Please design the first gear of a 5.9 : 1 train, on the end of a motor shaft at 6,200 rpm. The motor gives 0.043 N m in work and 0.29 stalled, in both directions.

The shaft's end is knurled and ground to 3.015 mm over 5 mm, up to a shoulder. Counting from that shoulder toward the shaft's end, the driven wheel lies from 0.6 to 4.6 mm and floats 0.25 mm each way. It has 34 teeth of module 0.5, 20 degrees, with a profile shift of -0.3, and its axis is 12 mm away. The stage's ratio is 34 : 14. All this holds with the shaft fully forward; it can draw back 0.3 mm toward the motor.

Watch the neighbour: a turning screw head, 5.5 mm across, stands 7.5 mm from the shaft's axis and overlaps this gear lengthways. There's grease in the gearbox. We use 10,000 a year.

Fourteen teeth cut without shift would be undercut at 20 degrees. A shift of +0.3 avoids that, thickens the roots, and pairs with the wheel's -0.3 on 12 mm centres. The tips come to 8.3 mm across, which leaves 0.6 mm to the screw head.

The gear is 5 mm wide, as long as its seat, and with the shaft forward it covers the wheel at both ends of its float. When the shaft draws back and the wheel floats the other way, 0.15 mm of the wheel stands out past the gear's end, and 3.85 mm stay in mesh.

Stalled, the teeth carry 0.29 / 0.0035 = 83 N. Even with the form factor of an unshifted tooth, 0.28, that is about 154 MPa on the 3.85 mm that stay in mesh at worst.

It is pressed on, with 1.5 mm of wall between bore and tooth roots in tension, and it is the fastest gear of the train. So it is wrought C45, turned and drilled from bar, hobbed and hardened. The 3 mm bore is honed last, so that the press fit of 0.015 mm survives the hardening.

The model, in FreeCAD:

```python
"""Pinion."""

from math import acos, cos, degrees, pi, radians, sin, tan
import FreeCAD as App
import Part
from FreeCAD import Vector

MODULE, PRESSURE_ANGLE, THINNING = 0.5, 20, 0.04  # each tooth is thinned for backlash
PINION_TEETH = 14
SHIFT = 0.3
PINION_W = 5
PINION_BORE = 3


def polar(r, angle):
    return Vector(r * cos(radians(angle)), r * sin(radians(angle)), 0)


def teeth(count, shift=0):
    """Involute teeth, each flank in two arcs, with round roots; the first tooth points along +x."""
    pitch_r = MODULE * count / 2
    base_r = pitch_r * cos(radians(PRESSURE_ANGLE))
    tip_r, root_r = pitch_r + MODULE * (1 + shift), pitch_r - MODULE * (1.25 - shift)
    thickness = MODULE * (pi / 2 + 2 * shift * tan(radians(PRESSURE_ANGLE))) - THINNING

    def half_angle(r):
        rolled = [tan(a) - a for a in (radians(PRESSURE_ANGLE), acos(min(base_r / r, 1)))]
        return degrees(thickness / 2 / pitch_r + rolled[0] - rolled[1])

    foot_r = root_r + 0.3 * MODULE
    radii = [foot_r + (tip_r - foot_r) * k / 4 for k in range(5)]
    rising = [polar(r, -half_angle(r)) for r in radii]
    falling = [polar(r, half_angle(r)) for r in reversed(radii)]
    tooth = [
        Part.Arc(*rising[:3]).toShape(),
        Part.Arc(*rising[2:]).toShape(),
        Part.Arc(rising[-1], Vector(tip_r, 0, 0), falling[0]).toShape(),
        Part.Arc(*falling[:3]).toShape(),
        Part.Arc(*falling[2:]).toShape(),
        Part.Arc(falling[-1], polar(root_r, 180 / count), polar(foot_r, 360 / count - half_angle(foot_r))).toShape(),
    ]
    outline = [edge.rotated(Vector(0, 0, 0), Vector(0, 0, 1), 360 * k / count) for k in range(count) for edge in tooth]
    return Part.Face(Part.Wire(outline))


gear = teeth(PINION_TEETH, SHIFT).extrude(Vector(0, 0, PINION_W))
gear = gear.cut(Part.makeCylinder(PINION_BORE / 2, PINION_W))

result = gear
Part.show(result)
```
